Three servo motors stick out behind a robot's elbow housing, and this part encloses them to IP65. Positions are from the forearm's axis, distances from the housing's rear face. That face reaches 126 mm right, 136 mm left, 96 mm up and 166 mm down; its sides are widest at axis height. A motor plate 12 mm thick stands on it, from 88 mm up to 158 mm down, with 22 mm corners; it reaches from 115 mm right to 118 mm left at the top, and from 114 mm right to 111 mm left at the foot. Each side edge of the plate has three M4 threads, 7 mm behind the face, at 18, 51 and 84 mm down. The last motor plug ends at 230 mm, and its leads turn back on a 25 mm radius. Knocks and coolant are usual; 50 a year.

A deep shell that carries on the housing's tapering form suits a sand casting at this number; welded sheet would leave long seams to seal. In A356 with 5 mm walls it stands knocks and stays light behind the elbow.

The sides are widest at axis height and lean in above and below, as the housing's do. A mould parted at that height would leave the flat end wall, 192 mm high, without draft, so it parts at the mouth: the shell narrows toward the rear by at least 1 mm in 37.5 mm, or 1.5 degrees, all round, and the mould lifts off that way. The shell ends at 265 mm. Its inner end wall is at 260 mm, 30 mm past the last plug, where the leads turn.

Only the mouth is milled. A 12.5 mm deep recess slides over the motor plate with 0.3 mm of room and centres the cover. A rebate 4 mm wide and 1.4 mm deep holds 2 mm foam, so the metal faces meet and set the squeeze. Six countersunk M4 screws enter from the sides, which keeps the rear smooth. But their holes open into the recess, behind the foam: past dry heads coolant would get in to the motors, and the cover would miss IP65. So each head is set in liquid sealant on its cone, which closes its hole. Whenever the cover has been off, the cones are wiped clean and sealed afresh.

The model, in CadQuery:

```python
"""Rear cover. x runs forward along the forearm's axis, y to the left and z up; the housing's rear face is x = -225."""

import math
import cadquery as cq

CLEARANCE = 4.5  # for M4
STOCK = 2.5


def section(x, y0, y1, z0, z1, lean0, lean1, r, wall=0):
    """A faceted section across x. Its sides have a crease at axis height, z = 0, and lean in from there."""
    y0, y1, z0, z1 = y0 + wall, y1 - wall, z0 + wall, z1 - wall
    tall, r = max(z1, -z0), max(r - wall, 6)
    points = [
        (y1, 0),
        (y1 - lean1 * z1 / tall, z1),
        (y0 + lean0 * z1 / tall, z1),
        (y0, 0),
        (y0 - lean0 * z0 / tall, z0),
        (y1 + lean1 * z0 / tall, z0),
    ]
    radii = [0, r, r, 0, r, r]
    outline = cq.Workplane("YZ", origin=(x, 0, 0)).moveTo(*points[0])
    for k in range(1, 6):
        if not radii[k]:
            outline = outline.lineTo(*points[k])
            continue
        point = cq.Vector(*points[k])
        a = (cq.Vector(*points[k - 1]) - point).normalized()
        b = (cq.Vector(*points[(k + 1) % 6]) - point).normalized()
        half = a.getAngle(b) / 2
        start = point + a * (r / math.tan(half))
        middle = point + (a + b).normalized() * (r / math.sin(half) - r)
        end = point + b * (r / math.tan(half))
        outline = outline.lineTo(start.x, start.y).threePointArc((middle.x, middle.y), (end.x, end.y))
    return outline.close().val()


def lofted(rows, wall=0):
    return cq.Workplane(obj=cq.Solid.makeLoft([section(*row, wall=wall) for row in rows], True))


REAR_X = -225
ARM_SECTION = (-126, 136, -166, 96, 4, 18, 30)
REAR_OUTLINE, REAR_RADIUS = [(96, 66), (-93, 66), (-92, -136), (89, -136)], 22  # the motor plate: y, z of the corners' centres, radius
PLATE_T = 12
COVER_SCREW_X, COVER_SCREW_Z = REAR_X - 7, (-18, -51, -84)


def plate_prism(x0, x1, grow):
    """The motor plate's outline, grown all round, from x0 to x1."""
    return (
        cq.Workplane("YZ", origin=(x0, 0, 0))
        .polyline(REAR_OUTLINE)
        .close()
        .offset2D(REAR_RADIUS + grow)
        .extrude(x1 - x0)
    )


def cover_screw_planes():
    """Three screws in each side of the rear cover go into the motor plate's edge."""
    y0, y1, z0, _, lean0, lean1, _ = ARM_SECTION
    return [
        cq.Plane(
            origin=(COVER_SCREW_X, y - way * (lean * z / z0 + 1) + way * SINK_TOP, z),
            xDir=(-way, 0, 0),
            normal=(0, way, 0),
        )
        for way, y, lean in ((1, y1, lean1), (-1, y0, lean0))
        for z in COVER_SCREW_Z
    ]


REAR_WALL = 5
REAR_ROWS = [
    (REAR_X + STOCK, *ARM_SECTION),
    (-260, -125, 135, -165, 95, 4, 18, 30),
    (-385, -119, 127, -159, 84, 4, 17, 30),
    (-478, -104, 110, -148, 64, 4, 14, 30),
    (-490, -94, 100, -138, 54, 4, 12, 22),
]
ROOM_ROWS = [
    (-250, *REAR_ROWS[1][1:]),
    REAR_ROWS[2],
    (-476, *REAR_ROWS[3][1:]),
    (REAR_ROWS[4][0] + REAR_WALL, -97, 103, -141, 57, 4, 12, 22),
]

FOAM_REBATE = (4.3, 1.4)  # for the cover's gasket: width and depth
COUNTERSINK = 9  # for M4; the holes open behind the foam, so each head is set in liquid sealant on its cone
SINK_TOP = 3  # the countersink's cone runs on this far, out through the skin

room = lofted(ROOM_ROWS, REAR_WALL).union(plate_prism(-256, REAR_X + 8, -2))
cover = lofted(REAR_ROWS).cut(room)

# the machined front: face, seat of the motor plate, rebate for the foam
cover = cover.cut(cq.Workplane("YZ", origin=(REAR_X, 5, -35)).rect(276, 276).extrude(4))
cover = cover.cut(plate_prism(REAR_X - PLATE_T - 0.5, REAR_X, 0.3))
cover = cover.cut(plate_prism(REAR_X - FOAM_REBATE[1], REAR_X, FOAM_REBATE[0]))

for plane in cover_screw_planes():
    cover = cover.copyWorkplane(cq.Workplane(plane)).cskHole(
        CLEARANCE, COUNTERSINK + 2 * SINK_TOP, 90, depth=24 + SINK_TOP
    )

result = cover
```
